- Fills the side of a vehicle frame between its end plate and the first wheel well, and holds a signal lamp.
- Datum: the end plate's inner face and the ground.
- The deck's underside is at 230 mm; the end plate's lower edge is at 55 mm, or at 40 mm at the two corners where it has a foot.
- Lamp lens: 79 x 91 mm, centred 40 mm from the end plate and 177 mm up, flush with the side.
- The lamp's 3 mm ear lies behind the panel, with M4 x 8 screws at 16 and 64 mm from the end plate, 123 mm up.
- A wheel module sweeps a 270 mm radius about a point 320 mm from the end plate and 240 mm inside the side face.
- Loads: light knocks.
- All four corners of the vehicle need one: 48 a year.

The lamp decides most of this plate. Its lens needs an 80 x 92 mm opening, which I cut as a notch open toward the end plate. The end plate closes that side, so no thin strip is left there.

A 7 mm strip remains above the lamp to weld to the deck, and a 20 mm upright beside it. The panel is 100 mm long, which keeps its far corner clear of the sweeping wheels, and reaches down to 55 mm, level with the end plate where that has no foot.

S355 of 6 mm is enough for knocks. It also gives the M4 screws, which reach 5 mm past the lamp's ear, a thread in the plate itself.

The plate is laser-cut, then drilled and tapped. Since it is flat and its holes go through, it can be turned over for the opposite hand.

CAD program (CadQuery, mm):

```python
"""Corner panel. x runs from the end plate, y up; the notch takes the lamp."""

import cadquery as cq

DECK_H = 250
DECK_T = 20
UNDER = DECK_H - DECK_T
CORNER_W, CORNER_Z, CORNER_T = 100, 55, 6
LAMP_W = 80
LAMP_H = 92
LAMP_Z = 131
LAMP_EAR = 16
LAMP_SCREWS = [(LAMP_W / 2 + x, LAMP_Z - LAMP_EAR / 2) for x in (-24, 24)]  # from the end plate

panel = (
    cq.Workplane("XY")
    .polyline(
        [
            (0, CORNER_Z),
            (CORNER_W, CORNER_Z),
            (CORNER_W, UNDER),
            (0, UNDER),
            (0, LAMP_Z + LAMP_H),
            (LAMP_W, LAMP_Z + LAMP_H),
            (LAMP_W, LAMP_Z),
            (0, LAMP_Z),
        ]
    )
    .close()
    .pushPoints(LAMP_SCREWS)
    .circle(4 / 2)
    .extrude(CORNER_T / 2, both=True)
)

result = panel
```
